- Narrows the gap between a pool robot's suction intake and the pool floor, and gives way upward when it meets a bump.
- The gap under its lower edge must be adjustable from 6 to 15 mm.
- Datum: the intake's centre at pool-floor level, z up, mm.
  - Intake collar: 194 × 18.5 outside at the chassis's underside, z 28; it tapers slightly to its end at z 16.
  - Guide well: 31.75 from the centre toward the robot's middle, 12.6 across at z 28, with a flat roof at z 46.
  - In the well: a spring 8 across pushing down with about 5 N, and an M4 screw on its axis, whose 7 mm head carries the rim from below.
- Sand, gravel, pool water at 13 to 35 °C.
- Two per robot: 40,000 a year.

Everything hangs on one screw beside a slot almost 200 mm long, so the rim could tilt and jam. A tall cup prevents that for a bump near the middle, but not for one near an end. It is 12.2 mm across and 17.5 mm tall, of which 8.5 mm still stand in the guide well at the lowest setting, and it holds the spring in an 8.4 mm bore.

A bump at an end pushes up 97 mm from the screw, while the cup's top and the screw's hole guide the rim over only 20.5 mm. That binds at any friction above 20.5 / (2 × 97) = 0.11, and wet plastic has about 0.2. An end tips up by only about 2.5 mm before the guide binds, so the rim doesn't give way there as the brief asks. At a friction of 0.2 the guide would have to be 2 × 97 × 0.2 = 39 mm long, but at the highest setting the cup already stands 0.5 mm under the well's roof. With the brief's one well and screw there is no sure cure.

The lead engineer has to choose before either mould is made. Either the chassis gets two wells, 80 mm either side of the middle and 14.4 mm across at z 28, each with an M4 screw and a spring of about 2.5 N; the rim then gets two tongues and cups to match, with 5.2 mm screw holes. Or the one well stays, and the rim can jam on a bump near an end.

With two wells, one end can rise while the other stays on its screw's head. The full 9 mm tilts the rim by 9 in 177 mm, which takes 1.04 mm of play over the guide's 20.5 mm, and the tilt draws the cups 0.2 mm closer together. Those holes and wells give about 1.7 mm. The price is a second screw and spring for each rim, and both screws must be turned alike to set the gap.

The frame is 194.7 × 19.2 mm inside, which leaves at least 0.35 mm round the collar: enough to slide, little enough to keep the suction. It is 13 mm high. At its lowest the frame still overlaps the collar by 3 mm; at its highest its top meets the chassis, which is the stop.

A tongue 16 mm wide and 3 mm thick joins frame and cup, with a 4.6 mm hole for the screw.

ABS is tough enough for knocks from gravel and moulds accurately in a long, thin frame. The frame's walls are about 2.2 mm; the cup's thins from 1.9 mm at its foot to 1.5 mm at its top. Frame, tongue and cup all draw along z, so a plain two-part injection mould makes it.

The model, in FreeCAD:

```python
"""Intake rim, drawn with a gap of 9 mm under it. The origin is the robot's middle at pool-floor level; the intake's centre lies at y = -84.75."""

import math
import FreeCAD as App
import Part
from FreeCAD import Vector

DRAFT = 1
WALL = 3  # the tongue's thickness
INTAKE_X = 95
INTAKE_Y = (-92, -77.5)
RIM_TOP = 22
RIM_BOTTOM = 9
RIM_SCREW_Y = -53
RIM_CUP_D = 12.2
RIM_CUP_Z = 39.5


def tan(angle):
    return math.tan(math.radians(angle))


def peg(at, way, d, length, draft=DRAFT):
    """A round pin that starts with diameter d and narrows along its way."""
    return Part.makeCone(d / 2, d / 2 - length * tan(draft), length, at, way)


def block(xs, ys, zs, r, draft=DRAFT):
    """A box with corner radius r that has its sizes at zs[0] and narrows toward zs[1]."""
    def rim(z, less):
        # the corners' centres stay in place as the box narrows
        corners = [
            (xs[1] - r, ys[1] - r, 0),
            (xs[0] + r, ys[1] - r, 90),
            (xs[0] + r, ys[0] + r, 180),
            (xs[1] - r, ys[0] + r, 270),
        ]
        arcs = [Part.makeCircle(r - less, Vector(x, y, z), UP, a, a + 90) for x, y, a in corners]
        edges = []
        for arc, following in zip(arcs, arcs[1:] + arcs[:1]):
            start = arc.valueAt(arc.LastParameter)
            end = following.valueAt(following.FirstParameter)
            edges += [arc, Part.makeLine(start, end)]
        return Part.Wire(edges)
    return Part.makeLoft([rim(zs[0], 0), rim(zs[1], abs(zs[1] - zs[0]) * tan(draft))], True, True)


UP = Vector(0, 0, 1)
DOWN = Vector(0, 0, -1)


def intake(grow, zs, draft=DRAFT):
    return block((-INTAKE_X - grow, INTAKE_X + grow), (INTAKE_Y[0] - grow, INTAKE_Y[1] + grow), zs, 2 + grow, draft)


def make_intake_rim():
    screw = Vector(0, RIM_SCREW_Y, RIM_TOP)
    rim = intake(4.5, (RIM_TOP, RIM_BOTTOM), 0.6)
    rim = rim.fuse(block((-8, 8), (INTAKE_Y[1], RIM_SCREW_Y + 8), (RIM_TOP, RIM_TOP - WALL), 3))
    rim = rim.fuse(peg(screw, UP, RIM_CUP_D, RIM_CUP_Z - RIM_TOP, 0.6))  # holds the spring, and guides the rim in line with it
    rim = rim.cut(peg(screw, UP, 8.4, RIM_CUP_Z - RIM_TOP, -0.6))
    rim = rim.cut(intake(2.35, (RIM_TOP, RIM_BOTTOM), 0.6))
    rim = rim.cut(peg(screw, DOWN, 4.6, WALL))
    return rim.removeSplitter()


result = make_intake_rim()
Part.show(result)
```
